On the left of a laser cutter's work bay we need a jamb for lid, flap and front door, which also walls off the bay just under the roof. Places are y/z: back from the cabinet's front, up from its underside.

It joins the front skin at y 1.2, the roof at z 608.8 (dropping 40 over the front 120) and, near the roof, a bulkhead at y 562, whose 1.2 mm thick top flange runs 25 forward under the roof. The floor's rim rises to z 20.

- Flap bolt, 12 x 5: 10.5/331. Door pivot, M5: 10/35.
- Gas strut, M6: 435/550, up to 104 N, 15 mm off the bay face. A 3 mm pad, 50 x 24, is welded on behind its hole.
- Beam stop, 2 mm plate: y 13 to 15, z 410 to 522.
- From z 398 to 493 a moving mirror and its carriage sweep through the jamb's plane, coming forward to y 18.

Outside the bay 57 mm is free. We need 400 a year.

The moving mirror decides the shape: the sheet can't be a full wall, so it becomes a narrow upright at the front and a 104 mm deep band under the roof. Both are one piece of 1.2 mm DC01, laser-cut, folded once and powder-coated after welding.

Up to the lid's lower edge the upright reaches back to y 20, which leaves 6.5 mm of metal behind the flap bolt's slot. Above that it narrows to y 15. The mirror's adjusters come forward to y 18, so they pass with 3 mm to spare; at y 20 they would hit.

The gas strut twists the band with 104 N x 15 mm = 1.6 N m. A 15 mm fold along its lower edge stiffens it there. The fold points away from the bay, where there is room, and lies 12 mm above the mirror's top.

CAD program (build123d, mm):

```python
"""Bay cheek. The left jamb of lid, flap and front door; its folded edge stiffens it under the gas strut.

Here z runs up from the workshop floor, 450 below the cabinet's underside; the bay face is x = 1.2."""

from build123d import *

SHEET = 1.2
CLEAR = {3: 3.4, 4: 4.5, 5: 5.5, 6: 6.6, 8: 9}
WELD_NUT_HOLE = {5: 7, 6: 8, 8: 10.5, 10: 12.5}
DEPTH = 700
BOTTOM, TOP = 450, 1060
KNEE, SLOPE_DEPTH = 1020, 120
ROOF = [(DEPTH, TOP), (SLOPE_DEPTH, TOP), (0, KNEE), (0, BOTTOM)]
FLOOR_RIM = 20
BULKHEAD_Y = 562
BULKHEAD_FLANGE = 25
CHEEK_DEPTH, CHEEK_LOW, CHEEK_FLANGE = 20, 955, 14
LID_LOW = 808
LID_RIM = 15
STRUT_FOOT = (435, 1000)
HINGE_GAP = 1
FLAP_HINGE_Z = 756
FLAP_HEIGHT = 48
FLAP_MID = HINGE_GAP + FLAP_HEIGHT / 2
DOOR_PIVOT = 10
FRONT_DOOR_LOW = 475
BOLT_SLOT = (16, 6)
BOLT_DEPTH = 10.5
CUT = Mode.SUBTRACT


def outline(points):
    """A polygon; a third number rounds that corner."""
    turning = sum(a[0] * b[1] - b[0] * a[1] for a, b in zip(points, [*points[1:], points[0]]))
    with BuildSketch() as sketch:
        Polygon(*[p[:2] for p in (points if turning > 0 else points[::-1])], align=None)
        for u, v, radius in (p for p in points if len(p) == 3):
            fillet(sketch.vertices().sort_by_distance((u, v, 0))[0], radius)
    return sketch.sketch


def circles(points, d):
    with BuildSketch() as sketch:
        with Locations(*points):
            Circle(d / 2)
    return sketch.sketch


def rectangles(points, width, height, radius=0):
    with BuildSketch() as sketch:
        with Locations(*points):
            RectangleRounded(width, height, radius) if radius else Rectangle(width, height)
    return sketch.sketch


def shifted(points, distance):
    """The line through the points, moved to its left."""
    ways = [(Vector(b[:2]) - Vector(a[:2])).normalized() for a, b in zip(points, points[1:])]
    moved = []
    for p, a, b in zip(points, [ways[0], *ways], [*ways, ways[-1]]):
        mitre = (a + b) * (distance / (1 + a.dot(b)))
        moved.append((p[0] - mitre.Y, p[1] + mitre.X))
    return moved


def folded(points, thick=SHEET):
    """The section of a bent sheet that lies to the left of the points. The inside radius is one thickness, or a point's third number."""
    other = shifted(points, thick)
    near, far = [points[0]], [other[0]]
    for a, p, b, q in zip(points, points[1:], points[2:], other[1:]):
        radius = p[2] if len(p) == 3 else thick
        left = (p[0] - a[0]) * (b[1] - p[1]) > (p[1] - a[1]) * (b[0] - p[0])
        near.append((*p[:2], radius + thick * left))
        far.append((*q, radius + thick * (not left)))
    return outline([*near, points[-1], other[-1], *far[::-1]])


def pad(axis, sketch, start, end, mode=Mode.ADD):
    """Extrudes a sketch between two stations of an axis. The sketch is in y, z for "x"; x, z for "y"; x, y for "z"."""
    plane, way = {"x": (Plane.YZ, Vector(1, 0, 0)), "y": (Plane.XZ, Vector(0, 1, 0)), "z": (Plane.XY, Vector(0, 0, 1))}[axis]
    extrude(Pos(way * min(start, end)) * (plane * sketch), abs(end - start), dir=way, mode=mode)


def pocket(axis, sketch, start, end):
    pad(axis, sketch, start, end, CUT)


def drill(axis, points, d, start, end):
    pocket(axis, circles(points, d), start, end)


def under_roof(inset=SHEET):
    """The two bends of the roof line, top first, on a line that lies inside it."""
    return [(*p, SHEET) for p in shifted(ROOF, inset)[1:3]]


FRONT_PIVOT = (DOOR_PIVOT, FRONT_DOOR_LOW + DOOR_PIVOT)
FLAP_BOLT_Z = FLAP_HINGE_Z + FLAP_MID


def under_bulkhead_and_roof():
    """The upper edge of an inner wall, from the bulkhead forward."""
    flange = BULKHEAD_Y - BULKHEAD_FLANGE - 1
    return [(BULKHEAD_Y, TOP - 2 * SHEET, 2), (flange, TOP - 2 * SHEET), (flange, TOP - SHEET), *under_roof()]


low, edge = BOTTOM + FLOOR_RIM + 1, CHEEK_LOW + 3 * SHEET
with BuildPart() as part:
    pad("x", outline([(SHEET, low), (CHEEK_DEPTH, low), (CHEEK_DEPTH, LID_LOW), (LID_RIM, LID_LOW + 10), (LID_RIM, edge, 6),
                      (BULKHEAD_Y, edge), *under_bulkhead_and_roof()]), 0, SHEET)
    pad("y", folded([(-CHEEK_FLANGE, CHEEK_LOW), (SHEET, CHEEK_LOW), (SHEET, edge)]), 2 * CHEEK_DEPTH, BULKHEAD_Y - CHEEK_DEPTH)
    pocket("x", rectangles([(BOLT_DEPTH, FLAP_BOLT_Z)], *BOLT_SLOT[::-1]), 0, SHEET)
    drill("x", [FRONT_PIVOT], WELD_NUT_HOLE[5], 0, SHEET)
    drill("x", [STRUT_FOOT], CLEAR[6], 0, SHEET)

result = part.part
```
